Each arm of a powered lifting frame turns on two plain pivots, and this is their pin. It is fixed in an aluminium boss 16 mm thick with a 15 mm H7 hole. From the boss's face a swinging eye follows, with two composite bushes of 15 mm bore, 19.8 mm long over their flanges. The eye must turn freely and must not come off. With 10 kg at full reach, the arm bends the pin with 85 N m at the boss's face. The frame is carried by a person, so weight counts. Four go into each product, 240 a year.

At the boss's face the pin is 15 mm thick. I bore it 8 mm from below, which saves 11 g and still leaves a section modulus of 305 mm³: 85 N m gives 279 MPa. Turned 42CrMo4, quenched and tempered to 34 HRC, takes that with a wide margin, and the bushes get a hard surface.

Grinding after heat treatment gives two diameters. In the boss it is 15.04, a press fit; in the bushes 14.98, to run freely. An 18 mm head under the boss stops it from pulling through.

The upper shoulder stands 20 mm above the boss, 0.2 more than the bushes. A large M8 washer, 24 mm across and 2 mm thick, and an M8 nut tighten against that shoulder and not against the eye, so the pivot keeps its play however hard the nut is turned. An ordinary M8 washer won't do: it is 16 mm across, and would lap the 15 mm bore by only 0.5 mm a side. The nut goes on with medium thread locker, for the eye comes off if it is lost.

The part in FreeCAD (millimetres):

```python
"""Pivot pin, head down. z = 0 is the boss's underside, where the head bears; the eye's side of the boss is at z = 16."""

import FreeCAD as App
import Part
from FreeCAD import Vector

LEAD = 0.4  # lead-in chamfers
SWIVEL_T = 17.8
PIVOT_BOSS = 16


def lathe(points):
    """Half the section (radius, z) of a round piece."""
    corners = [Vector(r, 0, z) for r, z in points]
    return Part.Face(Part.makePolygon(corners + corners[:1]))


PIVOT_TOP, PIVOT_HOLLOW = PIVOT_BOSS + SWIVEL_T + 2.2, 30
PIVOT_SECTION = [(0, PIVOT_HOLLOW - 3), (4, PIVOT_HOLLOW - 5.4), (4, -3), (8.5, -3), (9, -2.5), (9, 0), (7.52, 0), (7.52, PIVOT_BOSS - 1), (7.49, PIVOT_BOSS - 0.5),
                 *((r, PIVOT_TOP + z) for r, z in ((7.49, -LEAD), (7.1, 0), (3.1, 0), (3.1, 2), (4, 2), (4, 9.7), (3.2, 10.5), (0, 10.5)))]


def make_pivot_pin():
    # quenched and tempered to 34 HRC; ground 0.04 tight in its boss, 0.02 under size in the bushes; M8 on top
    pin = lathe(PIVOT_SECTION).revolve(Vector(0, 0, 0), Vector(0, 0, 1), 360)
    return Part.makeSolid(pin.Shells[0])


result = make_pivot_pin()
Part.show(result)
```
